A robot's shoulder needs a hard stop at both ends of its swing. A lug on the arm hits one of two polyurethane buffers; your part holds both on the column.

Datum: shoulder axis on the column's machined seat, y outward along the stop's centreline, z off the seat. The seat pad is 88 x 44 mm round (0, 142). It has M16 threads at (±20, 142), 21 mm deep, and 10 mm pins standing 10 mm high at (0, 132) and (0, 152).

Each buffer is 40 mm across and 40 high, with an M8 x 12 stud. Its free face must lie in a radial plane, centred at radius 125, z 59, 39° to either side of y. A reducer flange fills radius 119 up to z 29, its screw heads radius 117 up to z 39. Above the flange, the reducer's body fills radius 99 up to z 57, and the arm's hub turns within radius 98 from z 62. Farther out the arm, all but its lug, sweeps past above z 80.

Each blow is about 60 kN. 1,200 a year.

One solid block has to take 60 kN from either side, so I saw it from S355 bar and mill it. A weldment would put seams in the load path.

It is 124 mm wide, 58 deep and 75 high, 5 mm under the arm. Two faces are mitred at 39°, so the lug meets each buffer flat. To carry the buffers at radius 125, the upper part overhangs the reducer as a lip from z 42, 3 mm over the screw heads. The buffers stand 3 to 4 mm proud of the lip's edges, which I accept.

The blow acts 59 mm above the seat and prises the block outward and sideways. With the pad's edges as pivots, the worst M16 sees about 93 kN; a grade 12.9 screw yields at about 170. The heads sink 25 mm, which leaves 50 mm under them. The pins enter 10.03 mm holes, so the block slips over both and can be changed on the robot.

The part in OpenSCAD (millimetres):

```openscad
// Stop block. Each buffer gives 20 mm and takes the loaded arm's 440 J with about 60 kN, which two screws and two pins hold

$fn = 96;
eps = 0.01;

TRAVEL = [-95, 155];  // A2
OVERRUN = 2;  // degrees from the end of a range to its buffer, at most
SLIP = 0.03;  // goes onto a pair of reamed holes that two m6 pins enter at once: E7
PITCH = 1.25;  // M8
CORE_DRILL = 6.8;  // M8
CLEARANCE = 17.5;  // M16
HEAD = 24;  // M16, across
PIN_D = 10;
PIN_L = 20;
LUG_FLANKS = [9, -19];  // degrees from the link arm's middle
LUG_R = 125;  // the radius at which its lug meets the buffers of A2
STOP_ANGLES = [TRAVEL[1] + OVERRUN + LUG_FLANKS[0], 360 + TRAVEL[0] - OVERRUN + LUG_FLANKS[1]];
STOP_MITRE = (STOP_ANGLES[1] - STOP_ANGLES[0]) / 2;
// the block that carries both buffers
STOP_R = 142;
STOP_FOOT = 40;
STOP_HALF = 62;
STOP_H = 75;
STOP_LIP = [104, 42];  // its lip, over the reducer's screws, begins at this radius and height
STOP_SCREW_SINK = 25;
STOP_PITCH = 40;
STOP_PIN_PITCH = 20;
STOP_BUFFER_H = 59;
A2_BUFFER = [40, 40, 8, 12];  // diameter, height, thread, thread length
POINT = 140;  // drill point angle

function polar(r, degrees) = [r * cos(degrees), r * sin(degrees)];

// centre of the buffer's seat on the +x side
STOP_END = polar(LUG_R, 90 - STOP_MITRE) - A2_BUFFER[1] * polar(1, -STOP_MITRE);

// Holes enter at z = 0 and run along +z.

module screw_hole() {
    translate([0, 0, -eps]) cylinder(d = CLEARANCE, h = STOP_H + 2 * eps);
    translate([0, 0, -eps]) cylinder(d = HEAD + 2, h = STOP_SCREW_SINK + eps);
}

// A pin is pressed home in one piece, and slides into its mate.
module pin_hole(lead = 0.3) {
    r = (PIN_D + SLIP) / 2;
    depth = PIN_L / 2 + 0.5;
    rotate_extrude()
        polygon([
            [0, -eps], [r + lead, -eps], [r + lead, 0], [r, lead],
            [r, depth], [0, depth + r / tan(POINT / 2)]
        ]);
}

module buffer_hole() {
    r = A2_BUFFER[2] / 2;
    tip = CORE_DRILL / 2;
    thread = A2_BUFFER[3] + 1;
    depth = thread + 3 * PITCH;
    rotate_extrude()
        polygon([
            [0, -eps], [r, -eps], [r, thread], [tip, thread],
            [tip, depth], [0, depth + tip / tan(POINT / 2)]
        ]);
}

module stop_outline() {
    slope = tan(STOP_MITRE);
    far = STOP_R + STOP_FOOT / 2;
    side = [
        [STOP_END.x + slope * (STOP_LIP[0] - STOP_END.y), STOP_LIP[0]],
        [STOP_HALF, STOP_END.y + (STOP_HALF - STOP_END.x) / slope],
        [STOP_HALF, far]
    ];
    polygon(concat(side, [for (i = [2 : -1 : 0]) [-side[i].x, side[i].y]]));
}

difference() {
    linear_extrude(STOP_H) stop_outline();

    // space under the lip
    translate([-STOP_HALF - eps, 0, -eps])
        cube([2 * (STOP_HALF + eps), STOP_R - STOP_FOOT / 2, STOP_LIP[1] + eps]);

    // screws
    for (s = [-1, 1])
        translate([s * STOP_PITCH / 2, STOP_R, STOP_H])
            rotate([180, 0, 0]) screw_hole();

    // pins
    for (s = [-1, 1])
        translate([0, STOP_R + s * STOP_PIN_PITCH / 2, 0]) pin_hole();

    // buffers
    for (m = [0, 1])
        mirror([m, 0, 0])
            translate([STOP_END.x, STOP_END.y, STOP_BUFFER_H])
                rotate([0, -90, -STOP_MITRE]) buffer_hole();
}
```
